A pool robot's caddy rolls on two moulded wheels whose outer side is an open dish. A cover is needed that covers the dish, hides the axle's clip and stays on over kerbs. 60,000 a year.

Heights are from the dish's floor:
- The dish is 30 mm deep, with a radius of 73.5 mm at the floor and 74.3 mm at the mouth. Nothing may stand beyond the mouth.
- Five studs, 6 mm in diameter and 8 mm high, stand at 52 mm radius, 72 degrees apart.
- Midway between them the dish's wall has five windows, 10 mm wide, with their upper edge at 11.2 mm.
- The axle ends at 18 mm; its clip is 16 mm across.
- It is fitted by hand, without tools, and lives in sun and splash water.

The cover has to locate on the studs, hold in the windows and take a kick. Injection-moulded polypropylene suits it, because its hooks must bend once without cracking. It has to be a UV-stabilised grade, as plain polypropylene turns brittle in the sun.

The face is a 2.5 mm disc with a 9 mm hole in the middle, 1 mm below the wheel's mouth. Five pockets sink 26.5 mm into it, and their floors rest on the dish, so a blow passes into the wheel. A bored post in each pocket fits over a stud and stops the cap turning.

Five hooks, 8 mm wide and 2.1 mm thick, hang from the rim between the pockets. Their barbs are flat and the wall is round, so their corners make them bend in about 0.9 mm on the way down: 1.5 × 2.1 × 0.9 / 11.4² gives 2.2 % strain, which polypropylene takes once without harm. They then sit 0.2 mm below the windows' upper edge. The barbs stand out past the rim, so the cavity can reach down beside the hooks and form them without slides. A fully round rim would overhang each hook's outer face by up to 0.18 mm at its lower edge and catch that steel as the mould opens. So each hook's outer face is carried on up through the rim as a flat, which takes that 0.18 mm off. The flat is 10.4 mm wide at its foot and runs out into the round rim, so it leaves no step beside the 8 mm hook.

The model, in CadQuery:

```python
"""Wheel cap, as it sits in the wheel: z runs outward, and the dish's floor is at z = 6."""

import math
import cadquery as cq

THIN = 2.5  # wall
DRAFT = 1
FINE = 0.6  # draft of the posts' bores
PLAY = 0.3  # moulded running fits, on the diameter
CADDY_W = 36
CAP_R = 74
SPOKES = 5
CAP_STUD_R, CAP_STUD_D = 52, 6
CAP_HOOK_W, CAP_HOOK_Z = 8, 17


def slope(degrees):
    return math.tan(math.radians(degrees))


def polar(r, degrees):
    return r * math.cos(math.radians(degrees)), r * math.sin(math.radians(degrees))


def outline(corners, inset=0, z=0):
    """A closed outline through corners (x, y, radius), moved inward by inset."""
    points = [cq.Vector(x, y, z) for x, y, _ in corners]
    turns = []
    for k, (p, (_, _, r)) in enumerate(zip(points, corners)):
        a = (p - points[k - 1]).normalized()
        b = (points[(k + 1) % len(points)] - p).normalized()
        p = p + cq.Vector(-a.y - b.y, a.x + b.x, 0) * (inset / (1 + a.dot(b)))
        reach = max(r - inset, 0.4) * math.tan(a.getAngle(b) / 2)
        turns.append((p - a * reach, a, p + b * reach))
    edges = []
    for (start, way, end), following in zip(turns, turns[1:] + turns[:1]):
        edges.append(cq.Edge.makeTangentArc(start, way, end))
        edges.append(cq.Edge.makeLine(end, following[0]))
    return cq.Wire.assembleEdges(edges)


def turned(profile):
    """A body of revolution about z through (radius, z)."""
    return cq.Workplane("XZ").polyline(profile).close().revolve(360, (0, 0), (0, 1))


def around(body, start=0):
    """The body repeated about z, once for each spoke."""
    solid = body.val()
    turns = [solid.rotate((0, 0, 0), (0, 0, 1), start + 360 * k / SPOKES) for k in range(SPOKES)]
    return cq.Workplane(obj=cq.Compound.makeCompound(turns))


def cap_pockets(inset=0):
    half = 180 / SPOKES
    corners = [(*polar(r, a), k) for r, a, k in ((35, 13 - half, 3), (66, 7 - half, 4), (70, 0, 50), (66, half - 7, 4), (35, half - 13, 3))]
    z0, z1 = CADDY_W + 1, 6 + THIN - inset
    foot = outline(corners, -inset, z0)
    floor = outline(corners, -inset + (z0 - z1) * slope(6), z1)
    return around(cq.Workplane(obj=cq.Solid.makeLoft([foot, floor], True)))


face = CADDY_W - 1
cap = turned([(0, face), (0, face - THIN), (CAP_R - 3, face - THIN), (CAP_R - 2.8, face - 7), (CAP_R - 0.5, face - 7), (CAP_R - 0.7, face)])
cap = cap.faces(">Z").edges().fillet(1.5)

# dished pockets, with a post in each
posts = around(cq.Workplane("XY", origin=(CAP_STUD_R, 0, 7)).circle((CAP_STUD_D + 5) / 2).extrude(6, taper=DRAFT))
limit = cq.Workplane("XY").circle(CAP_R - 1.5).extrude(face - 1)
cap = cap.union(cap_pockets(THIN).intersect(limit)).union(posts)
cap = cap.cut(cap_pockets().cut(posts))

# carries the hooks' outer faces up through the rim, so that the cavity draws clear
flat = [(CAP_R - x, z) for x, z in ((0.5, CAP_HOOK_Z), (-2, CAP_HOOK_Z), (-2, face), (0.8, face))]
cap = cap.cut(around(cq.Workplane("XZ").polyline(flat).close().extrude(CAP_HOOK_W, both=True), 180 / SPOKES))
hook = [(CAP_R - x, z) for x, z in ((2.8, face - 6), (2.5, CAP_HOOK_Z - 4), (1, CAP_HOOK_Z - 4), (-0.6, CAP_HOOK_Z - 0.8), (-0.6, CAP_HOOK_Z), (0.5, CAP_HOOK_Z), (0.7, face - 6))]
cap = cap.union(around(cq.Workplane("XZ").polyline(hook).close().extrude(CAP_HOOK_W / 2, both=True), 180 / SPOKES))

bore = cq.Workplane("XY", origin=(CAP_STUD_R, 0, 5)).circle((CAP_STUD_D + PLAY + 0.1) / 2).extrude(9, taper=FINE)
cap = cap.cut(around(bore))
cap = cap.cut(cq.Workplane("XY", origin=(0, 0, face - 4)).circle(9 / 2).extrude(5))
cap = cap.cut(turned([(21, face + 0.1), (21.6, face - 0.8), (23, face - 0.8), (23.6, face + 0.1)]))  # ring round the hub

result = cap
```
